- Holds the lower part of a sheet cap on the rear end of a crane's boom. There is one on each side.
- Datum: the boom's sloping rear edge, seen from the side. Distances run square to it, into the boom.
- Cap: 3 mm sheet that lies on that edge, outside it, and ends flush with the boom's side walls. The part is welded to the cap's side edge.
- Boom wall: 5 mm steel with an M5 thread at 15 mm. An M5 × 8 button screw, head 9.5 mm, holds the part flat against the wall.
- Weld seam: the boom's upper and lower halves are butt-welded along the wall. The seam's middle runs lengthwise, 12.5 mm above the thread's centre; the sloping edge stands at 48° to it.
- The cap comes off for service on the chains inside.
- Loads: the cap's own weight, shaking and knocks.
- Outdoors, painted. 200 a year.

The cap ends flush with the boom's sides, so it offers nothing to screw through there. A small flat tab on each side reaches forward from it onto the wall.

I laser-cut it from 3 mm S355. With the M5 × 8 screw that leaves 5 mm of thread, the whole wall. It begins 3 mm behind the boom's edge, so it covers the full thickness of the cap's sheet and the weld has 17 mm of straight length to hold.

The 5.5 mm hole lies 15 mm in, over the thread, and gives a little play for a cap that has pulled in welding. The tab ends 7 mm beyond the hole with 6 mm corner radii. That leaves at least 1.7 mm of metal all round the screw's head and no sharp corner at that end for a sleeve or hose to catch on. The two corners at the cap stand 3 mm out from its side and would catch too if they were square, so they are cut with a 2 mm radius.

The tab is 21 mm wide at the cap and narrows towards the screw, because of the boom's weld seam. A bead on a 5 mm wall is some 8 mm wide, so its lower edge runs 8.5 mm above the hole's centre. With parallel sides 22 mm apart, 10 mm corners and an end 10 mm beyond the hole, the tab would reach 10.7 mm above that centre: about 2 mm of the bead would lie under it and hold it off the wall. Narrowed, its upper rounded corner reaches 6.9 mm and passes the bead by 1.6 mm, so the seam needs no grinding here.

CAD program (build123d, mm):

```python
"""Tail tab."""

import math
from functools import cache
from build123d import *

CLEAR = {3: 3.4, 4: 4.5, 5: 5.5, 6: 6.6, 8: 9, 10: 11, 12: 13.5, 16: 17.5}  # ISO 273, medium
TAIL_CAP_T = 3
TAIL_TAB_REACH = 15


def outline(*corners, mode=Mode.ADD):
    """A face through corners (u, v), or (u, v, radius) where one is rounded."""
    points, runs = [Vector(*c[:2]) for c in corners], []
    for k, corner in enumerate(corners):
        p, radius = points[k], corner[2] if len(corner) > 2 else 0
        a, b = (points[k - 1] - p).normalized(), (points[(k + 1) % len(points)] - p).normalized()
        half = math.radians(a.get_angle(b)) / 2
        leg = radius / math.tan(half)
        runs.append((p + a * leg, p + (a + b).normalized() * (radius / math.sin(half) - radius), p + b * leg) if radius else (p,))
    edges = [Edge.make_three_point_arc(*run) for run in runs if len(run) > 1]
    edges += [Edge.make_line(one[-1], two[0]) for one, two in zip(runs, runs[1:] + runs[:1]) if (one[-1] - two[0]).length > 1e-6]
    add(Face(Wire(edges)), mode=mode)


def holes(diameter, *centres, mode=Mode.SUBTRACT):
    with Locations(*centres):
        Circle(diameter / 2, mode=mode)


@cache
def make_tail_tab():
    with BuildPart() as tab:
        with BuildSketch():
            # It narrows towards the screw, to pass the bead of the boom's weld seam
            outline((-TAIL_CAP_T, -11, 2), (TAIL_TAB_REACH + 7, -5, 6), (TAIL_TAB_REACH + 7, 5, 6), (-TAIL_CAP_T, 11, 2))
            holes(CLEAR[5], (TAIL_TAB_REACH, 0))
        extrude(amount=TAIL_CAP_T)
    return tab.part


result = make_tail_tab()
```
